One short vacuum connector is used at three places on a plasma cleaner's pump line, so we need 600 a year. Each ends in a KF25 face; distances run back from it.

Every face meets a standard KF25 joint: a 40 mm rim with a 15° back for the clamp, and a centring ring in a recess 26.2 mm across.

1. Chamber: it enters a 25.5 mm hole in a cylinder of 150 mm bore and 156.08 mm outside, whose axis lies 109.5 mm from the face.
2. Bellows: a cuff of 25.5 mm bore slips 3 mm over its tail.
3. Rear port: it passes a 25.6 mm hole in a plate that lies from 28.9 to 31.9 mm, and a pipe 25.4 mm outside and 22.2 mm inside continues behind.

The line is pumped to 1 Pa, may see traces of oxygen plasma, and must not leak at any joint.

Three joints share one connector so that a single turning program makes all 600. It is turned from 316L bar, which gives the sealing face and the recess in one clamping and welds to shell, bellows and pipe.

The head follows KF25: 40 mm rim, 26.2 mm recess 2.5 mm deep, and a back at 15° on which the clamp draws the joint tight. Behind it runs a tube of 25.4 mm with a 22.2 mm bore. The 1.6 mm wall is the same as the pipe's, so the two butt together without a step.

The length of 36 mm suits all three places. At the chamber the tail ends 73.5 mm from the axis. The wall's inside lies at 75 mm, and at 73.9 mm beside the tube, so the tail stands proud all round and can be welded from inside. At the rear port it comes 4 mm through the plate, enough to reach the weld to the pipe.

The model, in CadQuery:

```python
"""Pump stub."""

import math
import cadquery as cq

KF25 = (40, 26.2, 25.4, 22.2)
KF_RIM = 3
KF_RECESS = 2.5
KF_BACK = 15
STUB_L = 36


def kf_section(size, long):
    """A KF flange with its face on z = 0 and its tube up to long."""
    outside, recess, tube, clear = (d / 2 for d in size)
    back = KF_RIM + (outside - tube) * math.tan(math.radians(KF_BACK))
    return [(clear, KF_RECESS), (recess, KF_RECESS), (recess, 0), (outside, 0), (outside, KF_RIM), (tube, back), (tube, long),
            (clear, long)]


size = KF25
long = STUB_L

result = cq.Workplane("XZ").polyline(kf_section(size, long)).close().revolve(360, (0, 0), (0, 1))
```
